The earth pin of a 13 A UK plug opens the socket's shutters, and makes first and breaks last.

- Blade 8 x 4 mm, standing 22.7 mm out of the plug's face (the datum), with an eased tip.
- A glass-filled plastic base is moulded round it from the face to 14.4 mm deep.
- A copper lug, 0.6 mm thick with a 2.3 mm hole, must be fixed to its rear end without solder. The lug's near face lies 14.6 mm behind the plug's face, and the joint may not squeeze the plastic.
- It must bear a 100 N pull outward, and 75 N sideways 21 mm out.
- It carries fault current; indoor use, -5 to 40 °C.
- 200,000 a year, at a low price.

I head this pin from brass wire, which wastes almost nothing; only the tip's chamfer and the notch below are cut. The blade keeps its 8 x 4 mm section, with 0.8 mm corners, all the way back to a shoulder 14.6 mm behind the face. That is 0.2 mm beyond the plastic, so the lug bears on brass alone.

Behind the shoulder is a hollow tail, 2.2 mm across with a 1.3 mm bore. Rolled over, it fills the lug's hole and forms a head 3.5 mm across.

A smooth blade could slide out of the base. A notch 1.5 mm long in both narrow edges, 0.9 mm deep at the middle, lets the plastic key in. At 100 N it bears on about 8.5 mm², so the plastic sees 12 MPa. Sideways, 75 N bends the blade with 75 x 21 x 6 / (8 x 4²) = 74 MPa, which brass takes easily. The tip narrows at 30° a side over its last 1.6 mm, to part the shutters and springs.

The part in FreeCAD (millimetres):

```python
"""Earth pin."""

import math

import FreeCAD as App
import Part
from FreeCAD import Vector

STRIP_T = 0.6
PIN_T = 4
PIN_R = 0.8
EARTH_W, EARTH_OUT = 8, 22.7
TIP_L, TIP_ANGLE = 1.6, 60
PIN_KEY = (3, 1.5)
EARTH_KEY_D = 6.2
CHAMBER_H = 14.4
TAIL_D = 2.2
TAIL_BORE = 1.3
TAIL_L = 2
RIVET_HOLE = 2.3
SET_HEAD_D = 3.5
PROUD = 0.2  # of each shoulder over the base, so that no plastic is clamped


def tube(d, bore, length, top=0):
    """A tube from z = top down."""
    base = Vector(0, 0, top - length)
    return Part.makeCylinder(d / 2, length, base).cut(Part.makeCylinder(bore / 2, length, base))


def rivet_tail(grip, riveted):
    """A hollow tail from a shoulder at z = 0 down. Rolled over, it clamps a strip on that shoulder, metal to metal."""
    tail, hole, head = (d**2 - TAIL_BORE**2 for d in (TAIL_D, RIVET_HOLE, SET_HEAD_D))
    if not riveted:
        return tube(TAIL_D, TAIL_BORE, TAIL_L)
    set_head = tube(SET_HEAD_D, TAIL_BORE, (TAIL_L * tail - grip * hole) / head, -grip)
    return tube(RIVET_HOLE, TAIL_BORE, grip).fuse(set_head)


def pin(w, t, out, tower, key_d, riveted):
    """A blade with a chamfered tip. The base is moulded round its keyed root, and a strip is riveted on its shoulder."""
    shoulder = -tower - PROUD
    blade = Part.makeBox(w, t, out - TIP_L - shoulder, Vector(-w / 2, -t / 2, shoulder))
    inset = TIP_L * math.tan(math.radians(TIP_ANGLE / 2))
    x, y = w / 2, t / 2
    # a wedge narrows along Y, so it is turned to point up
    tip = Part.makeWedge(
        -x, out - TIP_L, -y, -y + inset, -x + inset,
        x, out, y, y - inset, x - inset,
    )
    tip.rotate(Vector(0, 0, 0), Vector(1, 0, 0), 90)
    rounded = Part.makeBox(w, t, 2 * out, Vector(-w / 2, -t / 2, -out))
    rounded = rounded.makeFillet(PIN_R, [e for e in rounded.Edges if e.BoundBox.ZLength > out])
    key = tube(2 * EARTH_W, key_d, PIN_KEY[1], shoulder + sum(PIN_KEY))
    return (
        blade.fuse(tip)
        .common(rounded)
        .cut(key)
        .fuse(rivet_tail(STRIP_T, riveted).translated(Vector(0, 0, shoulder)))
        .removeSplitter()
    )


def make_earth_pin(riveted=True):
    return pin(PIN_T, EARTH_W, EARTH_OUT, CHAMBER_H, EARTH_KEY_D, riveted)


result = make_earth_pin()
Part.show(result)
```
